Each of three mower blades swings on its own pivot under a spinning plastic disc. Design that pivot.

- The disc has a brass M4 thread, 8 mm deep, in a hexagon 7 mm across flats. Its end is flush with the disc's underside; measure from that face.
- The blade is 0.6 mm thick with a 6.3 mm hole. It must swing freely even when the pivot is fully tightened.
- At 3,100 rpm the blade pulls outward with 18 N.
- A guard's edge lies 7.2 mm below the face, and nothing may hang lower.
- Owners change blades with a common hand tool.
- Wet grass and sap all season.
- 60,000 a year.

The blade must stay loose while the thread is tight, so this is a shoulder screw. A 6 mm shoulder, 1.4 mm long, tightens against the brass and not the plastic. It leaves the 0.6 mm blade 0.8 mm of play, so a little grit doesn't jam it. The pull of 18 N on 6 × 0.6 mm is only 5 MPa.

The head is 9.5 mm across, 1.6 mm wider than the blade's hole on each side, and 2.6 mm high. It ends 4 mm below the disc, well above the guard's edge. Its rim is chamfered. A 2.5 mm hexagon socket, 2 mm deep, takes an ordinary key.

The M4 shank is 8 mm long and reaches the full depth of the brass. Rolling can't finish a thread right up to a shoulder: the last pitch or two, up to 1.4 mm, would bind in the brass before the shoulder seats. So the shank has a neck 2.9 mm across and 1.5 mm long right under the shoulder, just thinner than the thread's 3.1 mm root. A 0.3 mm radius where it meets the shoulder keeps a crack from starting there. With the 0.4 mm chamfer at the tip, that leaves 6.1 mm of full thread, 1.5 times its diameter.

The thread also gets a locking patch, because a screw that shakes loose throws its blade. The patch wears each time the screw is undone, so new blades come with new screws.

I have the screw cold headed in stainless 304 with a rolled thread and passivated. Heading can't form a neck thinner than the shank beyond it, so the neck is turned in before the thread is rolled. At 60,000 a year, turning the whole screw from 9.5 mm bar would waste most of the metal.

CAD program (CadQuery, mm):

```python
"""Blade screw."""

import math
import cadquery as cq

SHOULDER, BLADE_SCREW_L, BLADE_SCREW_HEAD, BLADE_SCREW_SOCKET, BLADE_SCREW_NECK = 1.4, 8, (9.5, 2.6), (2.5, 2), (2.9, 1.5)

head, high = BLADE_SCREW_HEAD
neck, relief = BLADE_SCREW_NECK  # the rolled thread ends here, short of the shoulder
flats, deep = BLADE_SCREW_SOCKET

screw = (
    cq.Workplane("XZ")
    .moveTo(0, -SHOULDER - high)
    .lineTo(head / 2 - 0.8, -SHOULDER - high)
    .lineTo(head / 2, 0.8 - SHOULDER - high)
    .lineTo(head / 2, -SHOULDER)
    .lineTo(3, -SHOULDER)
    .lineTo(3, 0)
    .lineTo(neck / 2 + 0.3, 0)
    .tangentArcPoint((neck / 2, 0.3), relative=False)
    .lineTo(neck / 2, relief)
    .lineTo(2, relief)
    .lineTo(2, BLADE_SCREW_L - 0.4)
    .lineTo(1.6, BLADE_SCREW_L)
    .lineTo(0, BLADE_SCREW_L)
    .close()
    .revolve(360, (0, 0, 0), (0, 1, 0))
)
socket = (
    cq.Workplane("XY", origin=(0, 0, -SHOULDER - high))
    .polygon(6, 2 * flats / math.sqrt(3))
    .extrude(deep)
)

result = screw.cut(socket)
```
